Please design the piece that closes the top front of a tracked robot's hull and carries its arm. The hull is welded aluminium and must hold 5 kPa of gas.

Take x = 0 at mid-width, y = 0 at the front and z = 0 at the top edge of the front sheet.
- Front sheet: 5 mm thick, top edge at y = 1.4 to 6.2. From there it runs down and back, 16 degrees from upright.
- Side plates: inner faces at x = ±212.
- Roof sheet, 4 mm thick: starts at y = 150. Its top is level at z = 78 out to x = ±60, then falls at 18 degrees to the side plates.
- Arm's mounting tube: outside 132 mm, upright at y = 79, from z = 48 to 83.5. A drive hangs inside it, so the space below must stay open.

The tube brings 22 kg, a tilting moment of 175 N m and a turning torque of up to 220 N m. The deck is salty and hosed down. We need 20 a year.

The cap has to join five neighbours gas-tight and hold the arm's tube. Folded from sheet, its facets would need long seams right beside the loaded tube. At 20 a year I mill it from one block of 6061-T6, which welds to the hull and needs no tooling.

The outside continues the roof's profile. The front rises upright for 41 mm at the middle, then slopes back at 40 degrees. The hollow is cut from below in seven flat steps that follow the side slopes, so an ordinary end mill does it. That leaves 3.4 mm at the thinnest and 14 mm under the level top, where the rear two thirds of the tube are welded in. The tube's front third stands in the 40 degree slope, where the wall is down to 4.5 mm. The tilting moment loads the seam there with 175,000 / (π × 66²) = 13 N/mm. That is a shear of only 3 MPa, but it also bends the wall between the tube and the front wall, which lie up to 34 mm apart there: about 13 × 34 / 2 = 220 N mm per mm of width, or 220 / (4.5² / 6) = 65 MPa. Welded 6061-T6 yields at about 115 MPa, so the wall carries it. The front wall is 10 mm. Along the rear edge a 4 mm web stays, as thick as the roof sheet it is welded to.

The sides are open, because the side plates close them. The tube's hole is 132.1 mm, which locates the tube for welding.

CAD program (CadQuery, mm):

```python
"""Nose cap. The faceted front of the roof. The brief's datum lies at y = -383, z = 138 here."""

from math import radians, tan
import cadquery as cq

BOND = 0.1  # play of the arm's tube in its hole, on the diameter
HULL_X = 212  # half the width between the side plates
NOSE_Y = -383
WAIST_Z, BROW_Z, DECK_Z = 138, 179, 216
BROW_SLOPE = 40
ROOF_SLOPE = 18
DECK_X = 60
ROOF_T = 4
ROOF_Y = -233
TURRET_Y = -304
TURRET_BOSS = 132


def slab(width, front, back, radius, z0, z1):
    """A rectangle with round corners, from z0 to z1."""
    return (
        cq.Workplane("XY", origin=(0, (front + back) / 2, z0))
        .rect(width, back - front)
        .extrude(z1 - z0)
        .edges("|Z")
        .fillet(radius)
    )


def roof_line():
    """The roof's outside across the hull."""
    eave = DECK_Z - (HULL_X - DECK_X) * tan(radians(ROOF_SLOPE))
    return [(HULL_X, eave), (DECK_X, DECK_Z), (-DECK_X, DECK_Z), (-HULL_X, eave)]


cap = (
    cq.Workplane("XZ", origin=(0, ROOF_Y, 0))
    .polyline([(-HULL_X, WAIST_Z), (HULL_X, WAIST_Z), *roof_line()])
    .close()
    .extrude(ROOF_Y - NOSE_Y)
)

# the brow slopes back from the nose to the deck
rise = tan(radians(BROW_SLOPE))
brow = (
    cq.Workplane("YZ", origin=(0, NOSE_Y, BROW_Z))
    .polyline([(-10, -10 * rise), (60, 60 * rise), (-10, 60 * rise)])
    .close()
    .extrude(HULL_X + 10, both=True)
)
cap = cap.cut(brow)

for x in range(HULL_X, DECK_X + 12, -20):  # the ceiling rises in steps under the slopes
    ceiling = round(DECK_Z - (x - DECK_X) * tan(radians(ROOF_SLOPE)) - 4)
    front = NOSE_Y + max(10, round((ceiling + 6 - BROW_Z) / tan(radians(BROW_SLOPE))))
    width, back = (2 * x + 40, 0) if x == HULL_X else (2 * x, ROOF_Y - ROOF_T)
    cap = cap.cut(slab(width, front, back, 11, WAIST_Z, ceiling))

turret_hole = (
    cq.Workplane("XY", origin=(0, TURRET_Y, WAIST_Z))
    .circle((TURRET_BOSS + BOND) / 2)
    .extrude(DECK_Z - WAIST_Z + 0.5)
)
cap = cap.cut(turret_hole)

result = cap
```
